This is the upper floor of a wheeled robot's chassis. Datum: the axis of the column that stands on it, x aft, millimetres.

- Below, six M6 screws go down into posts: (−131, ±66), (−109, ±66), (90, ±76).
- Hung underneath by M6 screws from above: spring guides (−52, ±88.4), bump stops (32, ±88.4), battery pegs (−98, 0) and (148, 0).
- Stirrups for the 4 kg battery, M4 from below: x −48 and 62, y ±67.
- On top: the column, four M6 on an 80 square; circuit boards on M3 standoffs at x −113, −63, 61 and 131, y ±50.
- Cables rise through grommets for 25 mm holes at (−15, ±72). Others pass the plate's edge: the lidar, bumper and front sonar leads ahead, at x −127 to −133 within y ±36, and the battery's two leads aft, at about (154, 35).

The column brings 36 N m when the head is pushed. Each spring lifts with up to 75 N. The covers leave 150 ahead, 175 aft and 115 to each side. 100 a year, indoors.

The battery, spring guides, boards and column all hang from this floor or stand on it, so I laser-cut it as one flat plate that sets all their positions. I use 6 mm S235. The column's M6 screws then get a thread one diameter deep in the plate itself, with no nuts to reach from below.

Strength follows easily. The column's 36 N m, carried between posts 210 mm apart, gives about 21 N m at worst. Across the grommet holes 154 mm of width remain, so 21,000 / 924 is about 23 MPa.

The outline is 300 × 204 mm, with 10 mm corners. Its front edge is set back 20 mm across the middle, for the leads that rise there. Its rear narrows to a nose that reaches just far enough to carry the aft battery peg. Screws into posts, guides and stops pass through 6.6 mm holes; stirrups, column and boards get tapped ones. Powder coat protects it, with the threads masked.

The part in build123d (millimetres):

```python
"""Deck."""

from build123d import *

AXLE_X = -15
CLEAR = {3: 3.4, 3.5: 3.8, 4: 4.5, 4.2: 4.5, 5: 5.5, 6: 6.6, 10: 10.5}
DECK_T = 6
DECK_HALF = [(-120, 42), (-140, 54), (-140, 80), (-118, 102), (100, 102), (140, 60), (140, 26), (160, 12)]
DECK_WAYS = [(AXLE_X, -72), (AXLE_X, 72)]  # for cables
PIVOT_X = -120
PIVOT_Y = 76
PIVOT_LONG = 25
POST = (35, 20)
POST_PITCH = 22
BUSH_FLANGE = 1
SWING_W = PIVOT_LONG - 2 * BUSH_FLANGE - 0.2
SWING_Y = PIVOT_Y + BUSH_FLANGE + SWING_W / 2
SWING_SPRING = 68
SWING_STOP = 140
SWING_BUMP = 152
PEG_D = 14
DECK_POST_X = 90
BATTERY_X = 26
BATTERY = (230, 108, 80)
PAD_SQUEEZED = 2
STRAP_X = (-48, 62)
STRAP_HOLE_Y = 67
COLUMN_BOLTS = 80
GROMMET_D = 25
POWER_BOARD_X = 96
POWER_BOARD_HOLES = (70, 100)
CONVERTER_BOARD_X = -88
CONVERTER_BOARD_HOLES = (100, 50)
DOWN = (Align.CENTER, Align.CENTER, Align.MAX)
SIDES = (-1, 1)  # left, right


def grid(wide, high, x=0, y=0):
    return [(x + i * wide / 2, y + j * high / 2) for i in SIDES for j in SIDES]


def holes(d, points, plane=Plane.XY, depth=None):
    """Holes that go depth into the plane, or right through a wall that lies at it."""
    with Locations(*[plane.location * Pos(*point) for point in points]):
        Cylinder(d / 2, depth or 30, align=DOWN if depth else Align.CENTER, mode=Mode.SUBTRACT)


PIVOT_POSTS = [(PIVOT_X, side * (PIVOT_Y - POST[1] / 2)) for side in SIDES]
DECK_POSTS = [(DECK_POST_X, side * PIVOT_Y) for side in SIDES]
POST_SCREWS = [(x + k * POST_PITCH / 2, y) for x, y in PIVOT_POSTS for k in SIDES] + DECK_POSTS
BASE_PEGS, BUMP_PEGS = ([(PIVOT_X + along, side * SWING_Y) for side in SIDES] for along in (SWING_STOP, SWING_BUMP))
BATTERY_PEGS = [(BATTERY_X - (BATTERY[0] + PEG_D) / 2 - PAD_SQUEEZED, 0), (BATTERY_X + (BATTERY[0] + PEG_D) / 2, 0)]
SPRINGS = [(PIVOT_X + SWING_SPRING, side * SWING_Y) for side in SIDES]
STRAP_SCREWS = [(x, side * STRAP_HOLE_Y) for x in STRAP_X for side in SIDES]
DECK_BOARD_SCREWS = grid(*POWER_BOARD_HOLES, POWER_BOARD_X) + grid(*CONVERTER_BOARD_HOLES[::-1], CONVERTER_BOARD_X)

with BuildPart() as deck:
    with BuildSketch() as outline:
        Polygon(*[(x, -y) for x, y in DECK_HALF], *DECK_HALF[::-1], align=None)
        fillet(outline.vertices(), 10)
    extrude(amount=DECK_T)
    holes(GROMMET_D, DECK_WAYS)
    holes(CLEAR[6], POST_SCREWS + SPRINGS + BUMP_PEGS + BATTERY_PEGS)
    holes(4, STRAP_SCREWS)
    holes(6, grid(COLUMN_BOLTS, COLUMN_BOLTS))
    holes(3, DECK_BOARD_SCREWS)

result = deck.part
```
